The moving iron of a DC magnet closes two power contacts by rocking 7° about a pivot edge, which is the datum line.

- Closed, it lies flat under a 48 mm pole whose centre is 79 mm behind the edge and whose face is 9.5 mm below it. A 0.5 mm shim goes between; its two M6 bolts are 114 mm behind the edge, 23 either side.
- It passes through a frame opening 70.8 mm wide and 16 mm high, centred 15 mm below the edge.
- In front of the edge an arm rises, 14° forward of square to the pole face when closed. Its rear face is 3.5 mm from the edge.
- On the arm: a pivot saddle, M6 at 28 mm up and 20 either side; a contact carrier, M8 at 58 and 94; a rest stop touching at 137.
- Under the pole side: a striker, M6 at 44 mm back, 20 to the right and 10 to the left.
- Moment: up to 35 N m.
- 1,500 a year.

The same piece must carry flux and swing the contacts, so I make it from one magnetic steel plate: S235, 10 mm thick, laser-cut and bent to an L. The legs stand at 104°, which lays the short one flat against the pole when closed.

A width of 70 mm leaves 0.4 mm each side in the frame's opening and gives the flux 700 mm². The weakest place near the elbow is the row of two M6 holes for the saddle, where 58 mm remains: 35,000 / (58 × 10² / 6) = 36 N/mm².

The short leg runs 127 mm back, past the pole and the shim's bolts; the long one rises 181 mm, past the stop. The bend has a 12 mm inside radius, a little over the thickness. All holes are drilled and tapped in a jig after bending, because they must agree across both legs. Zinc plating protects it.

The model, in FreeCAD:

```python
"""Armature. The origin is on the pivot edge and z runs up the long leg, so the short leg, level when closed, slopes 14° here."""

import math
import FreeCAD as App
import Part
from FreeCAD import Vector

SIDES = (-1, 1)
EDGE_R = 1.5
STROKE, SPLAY = 7, 7  # its swing, and the long leg's lean at rest from square to the pole face
ARM_T, ARM_W, ARM_R, ARM_H, TAIL_L, TAIL_DROP = 10, 70, 12, 181, 127, 10
SADDLE_T = 2
SADDLE_BOLTS = [(s * 20, 28) for s in SIDES]
ARM_BACK = EDGE_R + SADDLE_T
ARM_FACE = ARM_BACK + ARM_T
SHIM_BOLTS = [(-114, s * 23) for s in SIDES]
STRIKER_BOLTS = (-20, 10)
INSULATOR_BOLTS = (58, 94)
AUX_AT = (-44, -93.5, 56)
TAIL_ON_ARM = App.Rotation(Vector(0, 1, 0), -SPLAY - STROKE)


def side(frame, x, z):
    """A point of a frame, in the side view."""
    return frame.multVec(Vector(x, 0, z))


def holes(d, depth, places, way):
    """Cylinders that go in along way from each place."""
    return [Part.makeCylinder(d / 2, depth, place, way) for place in places]


def elbow(x, drop):
    """Where a line x in front of the pivot meets one that runs under it along the short leg."""
    a = math.radians(SPLAY + STROKE)
    return Vector(x, 0, x * math.tan(a) - drop / math.cos(a))


def round_corner(shape, corner, r):
    """Rounds the edge that runs across the arm at a corner of the side view."""
    edges = [e for e in shape.Edges if e.CenterOfMass.distanceToPoint(corner) < 0.01]
    return shape.makeFillet(r, edges)


inner = elbow(ARM_BACK, TAIL_DROP)
outer = elbow(ARM_FACE, TAIL_DROP + ARM_T)
section = Part.makePolygon([
    Vector(ARM_BACK, 0, ARM_H),
    inner,
    side(TAIL_ON_ARM, -TAIL_L, -TAIL_DROP),
    side(TAIL_ON_ARM, -TAIL_L, -TAIL_DROP - ARM_T),
    outer,
    Vector(ARM_FACE, 0, ARM_H),
    Vector(ARM_BACK, 0, ARM_H),
])
section.translate(Vector(0, -ARM_W / 2, 0))
arm = Part.Face(section).extrude(Vector(0, ARM_W, 0))
arm = round_corner(arm, inner, ARM_R)
arm = round_corner(arm, outer, ARM_R + ARM_T)

back = Vector(-1, 0, 0)
down = TAIL_ON_ARM.multVec(Vector(0, 0, -1))
cuts = holes(8, ARM_T, [Vector(ARM_FACE, 0, z) for z in INSULATOR_BOLTS], back)
cuts += holes(6, ARM_T, [Vector(ARM_FACE, *at) for at in SADDLE_BOLTS], back)
cuts += holes(6, ARM_T, [TAIL_ON_ARM.multVec(Vector(*at, -TAIL_DROP))
                         for at in SHIM_BOLTS + [(AUX_AT[0], y) for y in STRIKER_BOLTS]], down)

result = arm.cut(cuts)
Part.show(result)
```
